Each side plate of a robot's tumbling track unit turns on a 20 mm shaft through a sealed ball bearing of 20 × 32 × 7 mm, and needs a seat for it that carries about 105 N steadily and several times that on landing. The plate is 5 mm thick with a 36 mm bore and three M4 screw holes on a 48 mm circle. Measured inward from the plate's inner face, a gear hub 36 mm in diameter begins at 16 mm, and a gear case wall lies at 20 mm with a foam ring stuck to it, 38 to 50 mm in diameter and 4 mm thick, which must be pressed by 1 mm to keep mud out; forty a year are needed.

One turned piece can seat the bearing and close the gap to the gear case, so I make it from 6061 bar.

A 58 mm flange, 6 mm thick, lies on the plate's inner face, and a spigot of 35.97 mm centres it in the bore. The spigot is 4 mm long, so it ends inside the 5 mm plate. The flange's full thickness is tapped M4, and no nuts are needed inside.

The bearing presses into a 31.98 mm seat against a lip of 28.5 mm bore, which touches only its outer ring. From the flange a skirt, 43 mm outside and 37 mm inside, runs on to 17 mm from the plate. There it presses the foam from 4 to 3 mm and clears the gear's hub by 0.5 mm all round. The skirt's bore is wider than the bearing, so the bearing goes in from that end, over a chamfer.

CAD program (CadQuery, mm):

```python
"""Hub housing. A bearing housing whose skirt reaches over the gear's hub to the foam ring on the gear case."""

import cadquery as cq

LEAD_IN = 0.5  # chamfer on bores, spigots and shaft ends
BEARINGS = {"698": (8, 19, 6), "6002": (15, 32, 9), "6004": (20, 42, 12), "6804": (20, 32, 7), "6807": (35, 47, 7)}  # bore, outside, width
SEAT_GRIP = 0.02
STAR_GAP = 56
GUIDE_T = 2
GUIDE_AT = 6
HUB_SKIRT, HUB_GASKET = (43, 37), (50, 38, 4)  # outside, bore; the gasket also its free thickness
HOUSING_T = 6
HOUSINGS = {"6804": (58, 36, 4, 28.5, 48), "6004": (66, 47, 8, 37, 56)}  # flange, spigot, its length, lip, circle of the screws
LIGHT_BEARING = "6804"  # this housing takes the light one
SQUEEZE = 0.25

GUIDE_OUT = GUIDE_AT + GUIDE_T
SKIRT_TO = GUIDE_OUT + HUB_GASKET[2] * (1 - SQUEEZE) - STAR_GAP / 2

# The flange lies on the plate's inner face at z = 0, and the spigot centres it in the plate's bore.
flange, spigot, length, lip, screw_circle = HOUSINGS[LIGHT_BEARING]
_, seat, width = BEARINGS[LIGHT_BEARING]

skirt_r, skirt_bore_r = HUB_SKIRT[0] / 2, HUB_SKIRT[1] / 2
flange_r = flange / 2
spigot_r = (spigot - 0.03) / 2
seat_r = (seat - SEAT_GRIP) / 2
lip_r = lip / 2

outside = [
    (skirt_r - LEAD_IN, SKIRT_TO),
    (skirt_r, SKIRT_TO + LEAD_IN),
    (skirt_r, -HOUSING_T),
    (flange_r - LEAD_IN, -HOUSING_T),
    (flange_r, -HOUSING_T + LEAD_IN),
    (flange_r, -LEAD_IN),
    (flange_r - LEAD_IN, 0),
    (spigot_r, 0),
    (spigot_r, length - LEAD_IN),
    (spigot_r - LEAD_IN, length),
]
bore = [
    (skirt_bore_r + LEAD_IN, SKIRT_TO),
    (skirt_bore_r, SKIRT_TO + LEAD_IN),
    (skirt_bore_r, -HOUSING_T),
    (seat_r + LEAD_IN, -HOUSING_T),
    (seat_r, -HOUSING_T + LEAD_IN),
    (seat_r, width - HOUSING_T),
    (lip_r, width - HOUSING_T),
    (lip_r, length - LEAD_IN),
    (lip_r + LEAD_IN, length),
]

housing = (
    cq.Workplane("XZ")
    .polyline(outside + bore[::-1])
    .close()
    .revolve(360, (0, 0), (0, 1))
    .copyWorkplane(cq.Workplane("XY"))
    .polarArray(screw_circle / 2, 0, 360, 3)
    .hole(4)  # M4
)

result = housing
```
